- Job: swing a robotic thumb about its base and keep it there with the motor off. One per hand, 300 a year.
- Datum: mesh point on the worm's axis; z away from the gearhead (mm).
- Wheel: bronze, 32 right-hand teeth, module 0.5, axis 11 away; teeth 0.87 thick at the pitch line, 20° flanks, 0.6 above and 0.7 below. One turn per tooth.
- Foot bush, closed: bore 3 from z 3.2 to 5.5, then 2.8 to a bronze floor at z 6.
- Neck bush: bore 5, outside 8.5, z −7.1 to −5.5; goes in after the worm. Housing bore between: 7.5.
- Gearhead: face at z −10.7; shaft 3 across with flats 1.5 apart, reaching to z −7.7; slides in sideways after the worm; 0.31 N m peak.
- Thrust: about 365 N toward the foot at peak grip, light the other way.
- Greased, closed in on most sides; no access from outside.

There is only 10.7 mm between mesh and gearhead, too little for a ball thrust bearing and its shoulder. The worm therefore stands on its foot.

- **Foot.** A tip 2.7 mm across presses on the bronze floor: 365 / 5.73 mm² = 64 MPa. Friction acts at a mean radius of only 0.9 mm, so it costs 0.12 × 365 × 0.9 = 39 mN m of the 310.
- **Collar.** A 6.4 mm collar under the neck bush takes the light return thrust, with 0.08 mm of float.
- **Journals.** 2.97 mm runs in the foot bush and 4.97 mm in the neck bush.
- **Thread.** It has a single start on 6 mm pitch diameter. Its 4.8° lead angle is below the 7.3° friction angle at 0.12, so the thumb can't turn it back. At 7.2 mm outside it clears the housing by 0.15 mm a side.
- **Drive.** A slot 1.6 mm wide and 2.9 mm deep takes the gearhead's flats.

The steel is 42CrMo4, turned, thread-milled, hardened, ground and polished to spare the bronze.

CAD program (FreeCAD, mm):

```python
"""Thumb worm."""

import FreeCAD as App
import Part
from FreeCAD import Vector
from math import asin, cos, degrees, pi, radians, sin, tan

RUN = 0.03                      # play of a journal in its bush
MODULE, FLANK, BACKLASH = 0.5, 20, 0.04
ADDENDUM, DEDENDUM = 0.6, 0.7   # deep teeth, so that two always share the load
TOOTH_GAIN = 0.08               # the wheel's teeth are so much thicker than half a pitch, and the hard worm's thread thinner
WORM_PITCH_D = 6
LEAD_ANGLE = degrees(asin(MODULE / WORM_PITCH_D))
LEAD = pi * MODULE / cos(radians(LEAD_ANGLE))
WORM_D, WORM_ROOT_D = WORM_PITCH_D + 2 * ADDENDUM, WORM_PITCH_D - 2 * DEDENDUM
THREAD_HALF = 2.8
NECK_D = 4.5
END_BUSH, BUSH_FLANGE = (3, 5, 3.6), (5.8, 0.8)         # this worm stays 0.2 clear of the flange; its collar takes the light return thrust
NECK_BUSH = (5, 8.5, 1.6)
END_SEAT, END_WALL = 4, 0.8
FLANGE_FACE = END_SEAT - BUSH_FLANGE[1]
NOSE_END = FLANGE_FACE + END_BUSH[2]
DRIVE_SLOT, DRIVE_SLOT_DEPTH = 1.6, 2.9
THUMB_BULKHEAD = (4.6, 10.5)
THUMB_NECK, THUMB_COLLAR, THUMB_FLOAT, FOOT_TIP = 5.5, (6.4, 0.7), 0.08, (2.7, 0.6)


def outline(*corners):
    """A closed line through corners (radius, z)."""
    points = [Vector(radius, 0, z) for radius, z in corners]
    return Part.makePolygon(points + points[:1])


def turned(profile):
    """A solid of revolution from its profile (radius, z), from top to bottom."""
    face = Part.Face(outline((0, profile[0][1]), *profile, (0, profile[-1][1])))
    return face.revolve(Vector(0, 0, 0), Vector(0, 0, 1), 360)


def worm_profile():
    """(radius, z) of the worm's shaft, from its far end to the motor's. It stands on its foot."""
    end, journal, neck = (END_BUSH[0] - RUN) / 2, (NECK_BUSH[0] - RUN) / 2, NECK_D / 2
    (tip_d, tip_l), (collar_d, collar_l), foot, tail = FOOT_TIP, THUMB_COLLAR, NOSE_END - END_WALL, -THUMB_BULKHEAD[1]
    return [(tip_d / 2, foot), (tip_d / 2, foot - tip_l), (end, foot - tip_l), (end, FLANGE_FACE - 0.2), (neck, FLANGE_FACE - 0.2), (neck, collar_l - THUMB_NECK),
            (collar_d / 2, collar_l - THUMB_NECK), (collar_d / 2, THUMB_FLOAT - THUMB_NECK), (journal, THUMB_FLOAT - THUMB_NECK), (journal, tail + 0.2), (journal - 0.2, tail)]


THREAD_BLANK = [(WORM_D / 2 - 0.6, THREAD_HALF), (WORM_D / 2, THREAD_HALF - 0.6), (WORM_D / 2, 0.6 - THREAD_HALF), (WORM_D / 2 - 0.6, -THREAD_HALF)]


def groove_half(radius):
    return LEAD / 4 + (TOOTH_GAIN + BACKLASH) / 2 + (radius - WORM_PITCH_D / 2) * tan(radians(FLANK))


def helix(radius, z, steps=60):
    """One right-handed turn, from (radius, 0, z) up."""
    curve = Part.BSplineCurve()
    curve.interpolate([Vector(radius * cos(2 * pi * k / steps), radius * sin(2 * pi * k / steps), z + LEAD * k / steps) for k in range(steps + 1)])
    return curve


def make_groove():
    """One turn of the groove, bounded by ruled faces between the helices of its corners."""
    root, over = WORM_ROOT_D / 2, WORM_D / 2 + 0.1
    corners = [(root, -groove_half(root)), (over, -groove_half(over)), (over, groove_half(over)), (root, groove_half(root))]
    curves = [helix(radius, z) for radius, z in corners]
    faces = [a.makeRuledSurface(b).toShape() for a, b in zip(curves, curves[1:] + curves[:1])]
    start = Part.Face(outline(*corners))
    shell = Part.makeShell(faces + [start, start.translated(Vector(0, 0, LEAD))])
    shell.sewShape()
    groove = Part.Solid(shell)
    if groove.Volume < 0:
        groove.reverse()
    return groove


def make_worm():
    """Right-handed, one start, hard and polished; a groove faces +x at z = 0."""
    profile, groove = worm_profile(), make_groove()
    worm = turned(THREAD_BLANK)
    for turn in range(-3, 3):
        worm = worm.cut(groove.translated(Vector(0, 0, turn * LEAD)))
    worm = worm.fuse(turned(profile))
    slot = Part.makeBox(DRIVE_SLOT, WORM_D, DRIVE_SLOT_DEPTH, Vector(-DRIVE_SLOT / 2, -WORM_D / 2, profile[-1][1]))
    return worm.cut(slot)


result = make_worm()
Part.show(result)
```
